On a welding positioner, a sprung brush takes the welding current off the back of the turning table. This part carries the brush gear on the worm gearbox. Positions: x to the right of the table's axis, z from the tilt axis toward the table.

- Mount on the gearbox's flat end face, which ends at z = 42.5 mm, by M6 screws through its openings at x = -64 and 40, z = 35 mm.
- Carry two spacers, 14 mm across, at x = -20 and 24, z = 60 mm. Their M6 screws come from outside and reach 12 mm past the spacers.
- Hold against the brush spring's 20 N, which acts 89 mm out from the gearbox face.
- Room: x from -109 to 65 mm, z up to 112 mm. A frame rod lies 14 mm out from the gearbox face.
- Spatter and grinding dust; up to 40 °C.
- 1,000 a year.

The spacers' centres lie 17.5 mm beyond the gearbox's edge, so something must bridge from the case toward the table. A flat plate does it: S235, laser-cut to 150 x 70 mm, then drilled, countersunk and tapped.

It is 8 mm thick. That gives the spacers' M6 screws 8 mm of thread, and leaves 6 mm to the frame rod. The brush asks little of it: 20 N × 0.089 m = 1.8 N m.

The two spacer threads go right through. They lie clear of the gearbox, so the screws can run out behind by about 4 mm and need no exact length. Tapping the plate also saves loose nuts there.

The two mounting holes are 6.6 mm wide and countersunk for flat-headed M6 screws. The plate reaches from z = 19 to 89 mm, 23 mm short of the limit on the table side. Its corners have a 2 mm radius.

The model, in OpenSCAD:

```openscad
// Brush plate. x = 0 lies 22 mm left of the table's axis; y runs from the
// tilt axis toward the table; z = 0 bears on the gearbox.

$fn = 96;

table_x = 22;
case_holes = [80, 70];
case_front_holes = [-64, 40];
plate_w = 150;
plate_h = 70;
plate_t = 8;
plate_at = [5, 54];
plate_r = 2;
spacers = [[2, 60], [46, 60]];
spacer_hole_r = 3;
plate_holes = [for (x = case_front_holes) [table_x + x, case_holes[1] / 2]];
screw_r = 3.3;
screw_head_r = 6.72;
eps = 0.01;

module rounded_rectangle(w, h, r) {
    offset(r = r)
        square([w - 2 * r, h - 2 * r], center = true);
}

// 90 degree countersink, its top at z = plate_t
module countersunk_hole() {
    sink = screw_head_r - screw_r;
    translate([0, 0, -eps])
        cylinder(r = screw_r, h = plate_t + 2 * eps);
    translate([0, 0, plate_t - sink])
        cylinder(r1 = screw_r, r2 = screw_head_r + eps, h = sink + eps);
}

difference() {
    translate(plate_at)
        linear_extrude(height = plate_t)
            rounded_rectangle(plate_w, plate_h, plate_r);

    for (at = spacers)
        translate([at[0], at[1], -eps])
            cylinder(r = spacer_hole_r, h = plate_t + 2 * eps);

    for (at = plate_holes)
        translate(at)
            countersunk_hole();
}
```
